Front frame of a mains-powered gauge controller for bench or panel. It holds the keypad.

Places are from the middle of its back, seen from the front, in mm.

- Outside 192 x 96, flush with a case whose 1 mm edge bears on its back. In a panel, its rim covers a 186 x 92 cut-out instead. Clamp force: about 100 N.
- Keypad: 180 x 66, 2.85 thick, centred at (0, 9), below the face.
- The keypad's M3 studs at (±72, 37) and (±72, -19) reach 6.8 behind it, through the bezel, a 1 mm wall and 3 mm of washer and nut.
- Passages: display 102 x 26 at (-27.5, 19); 4.2 mm posts at x = -84 and 29, heights 3.5 and 34.5; plug opening 22 x 13 at (12, -11).
- A place for a name under the keypad.
- Wiped with a damp cloth; must not feed a fire.
- 1,500 a year; tooling for the whole product under 15,000 euros.

Milling would clear a pocket of 182 x 68 x 4.8 mm, about 59 cm³, from every piece. At 1,500 a year I mould the bezel instead, in flame-retardant PC-ABS V0. Everything pulls straight, with 1 degree of draft outside and 3 in the recess, so a two-plate tool needs no slides.

The recess leaves 1 mm round the keypad at the face. Its floor is 2.2 mm thick, within the 2.8 mm that the studs leave for it.

Left solid, the frame round the recess would be about 5 mm thick at the top and sides and would sink as it cooled. I core it from behind to walls of about 1.7 mm; the outer one still covers the case's 1 mm edge. The name band is cored to 2 mm, and the core steps back behind the 1 mm name recess to keep that wall even. Five ribs, about 1.2 mm thick at the root, tie the lower rim to the keypad's frame.

The openings leave about 0.5 mm round the display and 0.4 mm round its posts.

The part in CadQuery (millimetres):

```python
"""Bezel."""

import cadquery as cq

M3_LOOSE = 4  # holes that pass the keypad's M3 studs with play
BEZEL_W, BEZEL_H, BEZEL_T, BEZEL_WALL, RIM_WALL, DRAFT = 192, 96, 7, 2, 1.7, 1
RECESS_W, RECESS_H, RECESS_DEPTH = 182, 68, 4.8
NAME_W, NAME_H, NAME_DEPTH, NAME_Z = 161, 13, 1, -36.5
RIB_T, RIB_L, RIB_PITCH, RIBS = 1.3, 24, 40, 5
PAD_Z = 9
WINDOW = (-27.5, 10)
TAIL, TAIL_W, TAIL_H = (12, -20), 22, 13
STUDS = [(x, y) for x in (-72, 72) for y in (-28, 28)]
LCD_FRAME = (102, 26, 8.5)
LCD_HOLES = [(x, y) for x in (-56.5, 56.5) for y in (-15.5, 15.5)]
LCD_POSTS = [(WINDOW[0] + x, WINDOW[1] + y) for x, y in LCD_HOLES]


def rounded_block(width, height, radius, amount, taper, y=0, z=0):
    """A drafted block with rounded corners, narrowing away from its sketch."""
    outline = cq.Sketch().rect(width, height).vertices().fillet(radius).reset()
    return (
        cq.Workplane("XY", origin=(0, y, z))
        .placeSketch(outline)
        .extrude(amount, taper=taper)
    )


def front_openings():
    """Room for the display, its posts, the keypad's plug and the studs."""
    return (
        cq.Workplane("XY", origin=(0, PAD_Z, 0))
        .pushPoints([WINDOW])
        .rect(LCD_FRAME[0] + 1, LCD_FRAME[1] + 1)
        .pushPoints([TAIL])
        .rect(TAIL_W, TAIL_H)
        .pushPoints(LCD_POSTS)
        .circle(2.5)
        .pushPoints(STUDS)
        .circle(M3_LOOSE / 2)
        .extrude(BEZEL_T, taper=DRAFT)
    )


ribs = (
    cq.Workplane("XY", origin=(0, NAME_Z, BEZEL_T))
    .rarray(RIB_PITCH, 1, RIBS, 1)
    .rect(RIB_T, RIB_L)
    .extrude(-BEZEL_T, taper=DRAFT)
)

# the rim and the name band are cored from behind
hollow = (
    rounded_block(
        BEZEL_W - 2 * RIM_WALL, BEZEL_H - 2 * RIM_WALL, 0.8, BEZEL_T - BEZEL_WALL, DRAFT
    )
    .faces(">Z")
    .edges()
    .fillet(0.5)
    .cut(
        rounded_block(
            RECESS_W + 2 * RIM_WALL,
            RECESS_H + 2 * RIM_WALL,
            2,
            -BEZEL_T,
            DRAFT,
            y=PAD_Z,
            z=BEZEL_T,
        )
    )
    .cut(ribs)
    .cut(
        rounded_block(
            NAME_W + 2 * BEZEL_WALL,
            NAME_H + 2 * BEZEL_WALL,
            2,
            -NAME_DEPTH,
            30,
            y=NAME_Z,
            z=BEZEL_T - BEZEL_WALL,
        )
    )
)

bezel = (
    rounded_block(BEZEL_W, BEZEL_H, 1.5, BEZEL_T, DRAFT)
    .faces(">Z")
    .edges()
    .chamfer(1)
    .cut(
        rounded_block(
            RECESS_W, RECESS_H, 1, -RECESS_DEPTH, 3 * DRAFT, y=PAD_Z, z=BEZEL_T
        )
    )
    .cut(
        rounded_block(
            NAME_W, NAME_H, 0.5, -NAME_DEPTH, 3 * DRAFT, y=NAME_Z, z=BEZEL_T
        )
    )
    .cut(hollow)
    .cut(front_openings())
)

result = bezel
```
